We need the front half of the pelvis shell for a 600 g walking toy robot, 20,000 a year, for indoor use. Datum: the hip axis at mid-body; x sideways, y up. The halves part on the upright plane through that axis.

- Rear half: bosses end 6 mm behind the parting plane, bored 1.6 mm at (±6, −8.6) and 1.1 mm at (0, 6.9). Its rim has a rebate 1 mm deep, starting 0.9 mm inside the skin.
- Two hip servos, back to back: cases from x = 0.2 to 15.2 each side, 8 mm high, reaching 16 mm forward.
- Hip stems: 16 mm round, turning ±30°, each with a groove 13 mm across from x = 17.2 to 18.8.
- Waist neck: 24 mm round, flats 22.4 mm apart at front and rear, from y = 10.9 to 13.5.

In a step one foot bears 6 N, 38 mm out: 0.12 N m at that groove.

This half has to hold two servos still and keep the legs' side load off their shafts. I mould it in ABS with 1.8 mm walls, and every rib and well draws straight forward.

Four ribs, at x = ±5 and ±11, are cut out 8.3 mm wide to cradle the servo cases. Small crush ribs take up the play.

At each flank a ring 1.4 mm thick lies in the stem's 1.6 mm groove. Its half bore has a radius of 6.6 mm on the 6.5 mm groove floor, so the shell takes the 0.12 N m and the stem still turns.

The top edge is notched with flats, which trap the waist neck and stop it turning.

Three screw wells run 6 mm past the parting plane to meet the rear bosses, with 1.4 mm under each screw head. A 0.9 mm lip fits the rear rebate and lines up the seam. The shell is 42 mm wide, 30 mm high and 24 mm deep.

The part in CadQuery (millimetres):

```python
"""Pelvis front."""

import math
import cadquery as cq

WALL = 1.8
SKIN_DRAFT, WELL_DRAFT, DRAFT = 1.5, 0.8, 0.6  # outer faces; screw wells; ribs, posts and cores
LIP_H = 0.9
SCREW = 2.0
SMALL_SCREW = 1.4
FLOOR = 1.4  # under a screw's head
POCKET, CRUSH_D = 0.15, 0.8  # play round a servo's case, and the crush ribs that take it up
SLIM_L = 20
SLIM_W = 8
SLIM_AXIS = 4
SLIM_CAP = 2
WAIST_NECK_D = 24
WAIST_FLATS = 22.4
HIP_STEM_D = 16
HIP_SERVO_X = 17.2
HIP_GROOVE, HIP_RING = (13, 17.2, 18.8), 18.6  # a thrust groove in each stem (diameter, from x, to x), and the pelvis ring that lies in it
PELVIS_OUTLINE = [(0, 13.4), (8, 13.4), (15, 13.4), (19.2, 12.7), (21.1, 10), (21.1, 6), (19.9, 0.5), (18.4, -5), (16.6, -9.6), (13.5, -13),
                  (8, -15.4), (0, -16.5)]
PELVIS_DEPTH, PELVIS_ROUNDS = 24, ((7, 4.2), (6, 6), (9, 3))
PELVIS_SCREWS, PELVIS_TOP_SCREW, PELVIS_MEET = [(-6, -8.6), (6, -8.6)], (0, 6.9), 6


def tan(a):
    return math.tan(math.radians(a))


def rib(x0, x1, y0, y1, z0, z1):
    """A block with these sides at z0; it thickens toward its root at z1."""
    h = abs(z1 - z0)
    grow = 2 * h * tan(DRAFT)
    root = cq.Plane(((x0 + x1) / 2, (y0 + y1) / 2, z1), (1, 0, 0), (0, 0, z0 - z1))
    return cq.Workplane(root).rect(x1 - x0 + grow, y1 - y0 + grow).extrude(h, taper=DRAFT)


def peg(d, z0, z1, at, draft=DRAFT):
    """A round of diameter d at z0, slimmer at z1 by the draft, or wider if that is negative."""
    h = abs(z1 - z0)
    cone = cq.Solid.makeCone(d / 2, d / 2 - h * tan(draft), h, cq.Vector(*at, z0), cq.Vector(0, 0, z1 - z0))
    return cq.Workplane(obj=cone)


def lying(x0, x1, r, *groove):
    """A round along X in the parting plane. Its end faces lean for draft, with a small flat in the middle of each."""
    lean = r * tan(2)
    profile = [(x0, 0), (x1, 0), (x1, 0.4), (x1 - lean, r), *groove, (x0 + lean, r), (x0, 0.4)]
    return cq.Workplane("XY").polyline(profile).close().revolve(360, (0, 0, 0), (1, 0, 0))


def well(at, tip, root, d=SCREW):
    """The hollow post that a screw's head lies in."""
    return peg(1.9 * d + 0.3 + 2.1, tip, root, at, -WELL_DRAFT)


def well_bore(at, tip, out, d=SCREW):
    head = peg(1.9 * d + 0.3, tip - FLOOR, out, at, -WELL_DRAFT)
    shank = cq.Workplane("XY", origin=(*at, out)).circle((d + 0.3) / 2).extrude(tip - out)
    return head.union(shank)


def ring_of(half, left, top, bottom, z):
    """The closed curve through a half outline and its mirror image, drawn in by so much at the sides, top and bottom."""
    w, y1, y0 = max(x for x, _ in half), half[0][1], half[-1][1]
    points = half + [(-x, y) for x, y in half[-2:0:-1]]
    spots = [cq.Vector(x * (1 - left / w), y0 + bottom + (y - y0) * (1 - (top + bottom) / (y1 - y0)), z) for x, y in points[::-1]]
    runs = [math.dist(a, b) for a, b in zip(points[::-1], points[-2::-1] + points[-1:])]
    parameters = [float(sum(runs[:k])) for k in range(len(runs) + 1)]
    return cq.Wire.assembleEdges([cq.Edge.makeSpline(spots, periodic=True, parameters=parameters)])


def drawn_in(half, inset, z0, z1, lean_by):
    """The outline, inset at z0 and by so much more at z1."""
    rings = [ring_of(half, i, i, i, z) for i, z in ((inset, z0), (inset + lean_by, z1))]
    return cq.Workplane(obj=cq.Solid.makeLoft(rings, True))


def pelvis_skin(inset):
    """A cushion that rises from its outline in z = 0 to a flat back. With an inset it is the room inside, and reaches past z = 0."""
    steps, deep = (0, 0.14, 0.28, 0.42, 0.56, 0.69, 0.8, 0.885, 0.945, 0.978, 0.993, 0.998), PELVIS_DEPTH - inset
    rings = []
    for u in steps:
        z = deep * u / steps[-1] if u or not inset else -0.5
        ins = [inset + z * tan(SKIN_DRAFT) + (wide - inset) * (1 - (1 - u**n) ** (1 / n)) for wide, n in PELVIS_ROUNDS]
        rings.append(ring_of(PELVIS_OUTLINE, *ins, -z))
    return cq.Workplane(obj=cq.Solid.makeLoft(rings))


def pelvis_ribs():
    """Four cradles for the two hip servos, the ribs that keep them in, and the pads that carry the hips' thrust rings."""
    case_top, half = HIP_SERVO_X - SLIM_CAP + POCKET, SLIM_W / 2 + POCKET
    deep = -(SLIM_L - SLIM_AXIS + POCKET)
    keepers = rib(case_top + 0.2, 22, -0.6, 0.6, 0, -22)
    pads = rib(HIP_GROOVE[1] + 0.05, 23, -9, 8.8, 0, -24)
    ribs = keepers.union(pads).mirror("YZ", union=True)
    for x in (-11, -5, 5, 11):
        cradle = rib(x - 0.6, x + 0.6, -7, 5.6, 0, -30).cut(rib(x - 2, x + 2, -half, half, deep, 1))
        # crush ribs bite the case at the root, and lead it in at the tip
        for s in (1, -1):
            cradle = cradle.union(peg(CRUSH_D, deep, -0.5, (x, s * (SLIM_W / 2 + CRUSH_D / 2 - 0.03))))
        ribs = ribs.union(cradle)
    return ribs


wells = [*((at, SCREW) for at in PELVIS_SCREWS), (PELVIS_TOP_SCREW, SMALL_SCREW)]
groove_d, groove_x0, groove_x1 = HIP_GROOVE

# The half shell: the skin less its room, with the ribs and posts that stand in that room
inside = pelvis_ribs()
for at, d in wells:
    inside = inside.union(well(at, PELVIS_MEET, -26, d))
piece = pelvis_skin(0).cut(pelvis_skin(WALL).cut(inside))

# Each hip ring stands a little proud of the flank under the stem
hip_rings = (
    lying(groove_x0 - 1.2, groove_x1 + 0.1, HIP_RING / 2)
    .mirror("YZ", union=True)
    .intersect(cq.Workplane("XY").box(60, 12, 12).translate((0, -6, -6)))
    .cut(pelvis_skin(WALL - 0.4))
)
piece = piece.union(hip_rings)

for at, d in wells:
    piece = piece.union(well(at, PELVIS_MEET, 0, d), clean=False)

# The tongue on the rim
lip = drawn_in(PELVIS_OUTLINE, 1.05, -0.2, LIP_H, 0.05).cut(drawn_in(PELVIS_OUTLINE, WALL, -1, 2, -0.12))
piece = piece.union(lip, clean=False)

# The waist's neck has flats toward the front and the rear, which clock a collar
waist = (
    lying(10, 16, (WAIST_NECK_D + 0.2) / 2)
    .rotate((0, 0, 0), (0, 0, 1), 90)
    .intersect(cq.Workplane("XY").box(198, 198, WAIST_FLATS + 0.15))
)
stem, root = HIP_STEM_D / 2 + 0.1, groove_d / 2 + 0.1
hips = lying(
    14.5, 24, stem,
    (groove_x1 - 0.05, stem), (groove_x1 - 0.1, root), (groove_x0 + 0.1, root), (groove_x0 + 0.05, stem),
).mirror("YZ", union=True)
piece = piece.cut(waist, clean=False).cut(hips, clean=False)

for at, d in wells:
    piece = piece.cut(well_bore(at, PELVIS_MEET, -26, d), clean=False)

result = piece
```
